- Closes the underside of a bench instrument's case and carries its power supply and control board.
- Datum: x from the case's mid-width, y from its front. The case is 245 x 187 mm outside.
- Case lips above it: M3 threads at x 0 and ±113, y 9.5 and 177.5.
- Power supply, 200 g: two M3 threads in its base at x -103.5 and -48.5, y 92; its body covers y 66.5 to 117.5.
- Control board: M3 supports at x 4 and 100, y 49 and 111.
- Four feet, M3 screws from below, at x ±106, y 24 and 163; they hold the plate 9.5 mm above the bench. The whole instrument weighs 3.2 kg.
- About 25 W of heat leaves through the rear wall, centred on x 75. Cool air has to come in here.
- Indoor use, 5 to 40 °C, occasional spills on the bench.
- Removed for service by hand; 800 a year.

Each foot carries only about 8 N, so a flat 1.5 mm plate is enough. Galvanised DX51D needs no paint on a face that nobody sees.

The blank is 243 x 185 mm, 1 mm inside the case all round, so that it never stands out past the walls. Screws that pass into threads above get 3.4 mm holes. The feet and the board get 4.2 mm holes for clinched nuts and standoffs, because the sheet is too thin to tap.

Nine slots of 30 x 3 mm sit at the front left, in front of the supply and diagonally opposite the outlet, so air crosses the case. At 3 mm they are too narrow for a finger.

The plate is laser-cut. Then a mill chamfers both sides of the rim and the underside of the slots by 0.3 mm, since these edges are handled in service.

The part in build123d (millimetres):

```python
"""Bottom plate."""

from build123d import *

CLEAR = {3: 3.4, 4: 4.5}
CLINCH_HOLE = 4.2  # for M3 clinch nuts and standoffs
WIDTH = 245
DEPTH = 187
SHEET = 1.5
LIP_SCREWS = [(x, y) for x in (-113, 0, 113) for y in (9.5, DEPTH - 9.5)]
FEET = [(x, y) for x in (-106, 106) for y in (24, DEPTH - 24)]
VENT = (30, 3)
VENT_PITCH = 7
VENTS = 9
FLOOR_VENTS_AT = (-55, 42)
EDGE_BREAK = 0.3  # on the cut edges that a hand meets
SUPPLY_AT = (-76, 92)
SUPPLY_SCREWS = 55
BOARD_AT = (52, 80)
BOARD_SCREWS = (96, 62)
SIDES = (-1, 1)


def around(centre, *pitches):
    """Two places along x, or the four corners of a rectangle, about a centre."""
    rows = [s * pitches[1] / 2 for s in SIDES] if pitches[1:] else [0]
    return [(centre[0] + s * pitches[0] / 2, centre[1] + y) for s in SIDES for y in rows]


def vent_row(at):
    with BuildSketch() as row:
        with Locations(at), GridLocations(VENT_PITCH, 0, VENTS, 1):
            SlotOverall(*VENT, rotation=90)
    return row.sketch


vents = vent_row(FLOOR_VENTS_AT)
with BuildPart() as plate:
    with BuildSketch():
        with Locations((0, DEPTH / 2)):
            RectangleRounded(WIDTH - 2, DEPTH - 2, 3)
        with Locations(*LIP_SCREWS, *around(SUPPLY_AT, SUPPLY_SCREWS)):
            Circle(CLEAR[3] / 2, mode=Mode.SUBTRACT)
        with Locations(*FEET, *around(BOARD_AT, *BOARD_SCREWS)):
            Circle(CLINCH_HOLE / 2, mode=Mode.SUBTRACT)
    extrude(amount=SHEET)
    chamfer([edge for face in plate.faces().filter_by(Axis.Z) for edge in face.outer_wire().edges()], EDGE_BREAK)
    with BuildSketch():  # air inlet
        add(vents)
    extrude(amount=SHEET, mode=Mode.SUBTRACT)
    chamfer(plate.edges(Select.LAST).group_by(Axis.Z)[0], EDGE_BREAK)

result = plate.part
```
